We need the head and long forked horn of a toy rhinoceros beetle. Children will grab it: it must take 67 N for ten seconds, along or across, and must not prick.

Dimensions in mm, z up from the table, y from the waist, forward negative. The head sits on the belly at z 14. There it finds a pocket centred at y -21, 7 wide, 3.8 long and 1.5 deep, and a 2 mm post at (0, -15). A pointed lip of the belly, 5.8 wide, runs forward under the head to y -25.9, its top at z 14, and should show as a mouth.

The chest's cover comes down afterwards. A 4 mm tube of it lands round the post at z 16.2, and its underside slopes from z 16.3 at y -18.7 to z 17.8 at y -23.8. The fork may reach y -65 and z 45. Make it for 200,000 toys a year.

Stiff plastic is out. With the fork 21 mm ahead of a 4.6 mm stem, 67 N across gives 67 x 21 / 9.6 = 147 MPa. I use pliable TPU, which swings into line with the pull. The thinnest section square to the stem is about 9 mm², so it sees 7 MPa.

The piece is injection moulded, with the parting along the stem's widest line and up each prong. The fork is 14 mm wide, with blunt ends and a 3 mm blend where it meets the stem.

Two things hold the head. A spigot 1.3 mm deep, 0.1 mm wider than its pocket, grips while the cement sets and stops the head turning. Behind it, a tab 6.4 mm wide and 2.2 mm thick fits over the post with a 1.9 mm hole and fills the height under the cover's tube. A sloping flat on top clears the cover, and a recess 0.5 mm larger than the lip leaves the slit of the mouth.

The part in FreeCAD (millimetres):

```python
"""Horn."""

import math
import FreeCAD as App
import Part
from FreeCAD import Vector

SQUEEZE = 0.1  # by which the soft legs and horn grip their seats, so that they stay put while the cement sets
LEAD_IN = 0.3
BELLY_TOP = 14
CHEST_ROWS = [
    (3.2, -24.4, 12.6, 2.1), (4.3, -23.8, 11.3, 2.1), (4.9, -22.4, 10, 2.1), (5.1, -20.2, 8.8, 2.1), (6.2, -18.2, 7.8, 2.1), (8.4, -16.5, 7, 2),
    (11.2, -14.4, 6.3, 2), (13.5, -12, 5.8, 2), (15.1, -9.7, 5.5, 2), (15.6, -7.6, 5.5, 2), (14.9, -5.4, 5.5, 2), (12.9, -3.5, 5.6, 2.2),
    (10.4, -1.9, 6.2, 2.5), (8.3, -0.5, 7.8, 2.6), (6, 0.7, 10.6, 2.6)]
MOUTH_W = 5.8
MOUTH_Y = -25.9
MOUTH_GAP = 0.5
POST_D = 2
HORN_POST = (0, -15)
BEAK = [(-18.7, 16.3), (-23.8, 17.8), (-34, 24.6)]  # y, z: underside of the thorax's short horn, which lies over the head
HORN_ROWS = [  # y, half width, height of the widest line, half height
    (-18.8, 5.6, 14.3, 3.3), (-20.7, 5, 14.6, 3.2), (-22.8, 4.9, 15.1, 2.7), (-24.6, 4.4, 15.5, 2.1), (-27, 3.1, 16.1, 2.2), (-30, 2.3, 17.1, 2.3),
    (-34.4, 2, 18.9, 2.5), (-39.6, 1.9, 21.7, 2.4), (-44.9, 1.9, 25.3, 2.1), (-47.7, 2, 27.6, 1.9), (-49.9, 2.4, 29.5, 1.7), (-51.3, 1.8, 30.7, 1)]
FORK_ROWS = [  # x, y, z, half width in plan, half height, slope of the section
    (0, -51.1, 30.3, 1.6, 1.9, 0.8), (2, -51.5, 31.2, 1.45, 1.9, 0.65), (3.9, -52.4, 33.2, 1.25, 1.75, 0.4), (5.5, -53.2, 34.9, 1.2, 1.55, 0.3),
    (6.5, -53.6, 35.7, 1.05, 1.2, 0.25), (7, -53.7, 36, 0.5, 0.55, 0.25)]
FORK_BLEND = 3
TAB_W, TAB_T = 6.4, 2.2  # under the thorax cover
SPIGOT_Y, SPIGOT, SPIGOT_H, SPIGOT_DRAFT = -21, (7, 3.8, 1.4), 1.3, 3  # under the head: it keys the horn in the belly


def resample(rows, count):
    """Rows at even steps, on smooth curves through the given ones."""
    run = [0]
    for a, b in zip(rows, rows[1:]):
        run.append(run[-1] + math.dist(a, b))
    curves = []
    for i in range(len(rows[0])):
        curve = Part.BSplineCurve()
        curve.interpolate(Points=[Vector(s, row[i], 0) for s, row in zip(run, rows)], Parameters=[s / run[-1] for s in run])
        curves.append(curve)
    return [[curve.value(k / (count - 1)).y for curve in curves] for k in range(count)]


def rounded_rectangle(width, height, radius, inset, z):
    """The spigot's outline at a height, drawn in by an inset."""
    x, y = width / 2 - radius, height / 2 - radius
    centres = [(x, y), (-x, y), (-x, -y), (x, -y)]
    arcs = [Part.makeCircle(radius - inset, Vector(cx, SPIGOT_Y + cy, z), Vector(0, 0, 1), 90 * k, 90 * k + 90) for k, (cx, cy) in enumerate(centres)]
    edges = []
    for a, b in zip(arcs, arcs[1:] + arcs[:1]):
        edges += [a, Part.makeLine(a.Vertexes[-1].Point, b.Vertexes[0].Point)]
    return Part.Wire(edges)


def spigot(depth, grow=0):
    """The drafted spigot under the horn's head, and its pocket in the belly."""
    size = (SPIGOT[0] + grow, *SPIGOT[1:])
    inset = depth * math.tan(math.radians(SPIGOT_DRAFT))
    return Part.makeLoft([rounded_rectangle(*size, 0, BELLY_TOP), rounded_rectangle(*size, inset, BELLY_TOP - depth)], True, True)


def mouth(grow=0):
    """The corners of the pointed lip in plan."""
    root_y = CHEST_ROWS[0][1] + 0.2
    return [(-MOUTH_W / 2 - grow, root_y), (0, MOUTH_Y - grow), (MOUTH_W / 2 + grow, root_y)]


def oval(centre, across, up):
    """A closed curve round a centre with two half axes, which need not be square to each other."""
    angles = [math.radians(30 * k + 75) for k in range(12)]
    points = [Vector(*centre) + Vector(*across) * math.cos(a) + Vector(*up) * math.sin(a) for a in angles]
    curve = Part.BSplineCurve()
    curve.interpolate(Points=points, PeriodicFlag=True, Parameters=[float(k) for k in range(13)])
    return Part.Wire([curve.toShape()])


def prism(points, direction):
    """A polygon, extruded."""
    return Part.Face(Part.makePolygon(points + points[:1])).extrude(direction)


def make_horn():
    fork = [*((-x, *rest) for x, *rest in FORK_ROWS[:0:-1]), *FORK_ROWS]
    horn = Part.makeLoft([oval((0, y, z), (half, 0, 0), (0, 0, high)) for y, half, z, high in resample(HORN_ROWS, 30)], True, False, False, 8)
    horn = horn.cut(Part.makeBox(20, 10, 5, Vector(-10, CHEST_ROWS[0][1] - 0.1, BELLY_TOP - 5)))

    # A sloping flat for the thorax's short horn
    flat = [(BEAK[0][0], BEAK[1][1] + 1), (BEAK[1][0], BEAK[1][1] + 1), BEAK[1], BEAK[0]]
    horn = horn.cut(prism([Vector(-7, y, z - 0.1) for y, z in flat], Vector(14, 0, 0)))

    prongs = Part.makeLoft([oval((x, y, z), (0, -half, half * slope), (0, 0, high)) for x, y, z, half, high, slope in resample(fork, 31)],
                           True, False, False, 8)
    horn = horn.fuse(prongs).removeSplitter()
    fork_y = FORK_ROWS[0][1]
    joint = [e for e in horn.Edges if fork_y - 1 <= e.CenterOfMass.y <= fork_y + 3 and abs(e.CenterOfMass.x) <= 1.5]
    horn = horn.makeFillet(FORK_BLEND, [min(joint, key=lambda e: e.Length)])

    # The recess over the belly's lip shows as the slit of the mouth
    horn = horn.cut(prism([Vector(x, y, BELLY_TOP + MOUTH_GAP) for x, y in mouth(MOUTH_GAP)], Vector(0, 0, -2)))

    # The tab grips a post of the belly, under the thorax cover's tube
    r, post_y, back_y = TAB_W / 2, HORN_POST[1], HORN_ROWS[0][0]
    sides = Part.makePolygon([Vector(x, y, BELLY_TOP) for x, y in [(-r, post_y), (-r, back_y), (r, back_y), (r, post_y)]])
    end = Part.Arc(Vector(r, post_y, BELLY_TOP), Vector(0, post_y + r, BELLY_TOP), Vector(-r, post_y, BELLY_TOP)).toShape()
    tab = Part.Face(Part.Wire(sides.Edges + [end])).extrude(Vector(0, 0, TAB_T))
    post = Vector(*HORN_POST, BELLY_TOP)
    hole_r = (POST_D - SQUEEZE) / 2
    tab = tab.cut(Part.makeCylinder(hole_r, TAB_T + 1, post))
    tab = tab.cut(Part.makeCone(hole_r + LEAD_IN, hole_r, LEAD_IN, post))
    horn = horn.fuse(tab).removeSplitter()

    plug = spigot(SPIGOT_H, SQUEEZE)
    plug = plug.makeChamfer(LEAD_IN, [e for e in plug.Edges if e.CenterOfMass.z < BELLY_TOP - SPIGOT_H + 0.001])
    return horn.fuse(plug).removeSplitter()


result = make_horn()
Part.show(result)
```
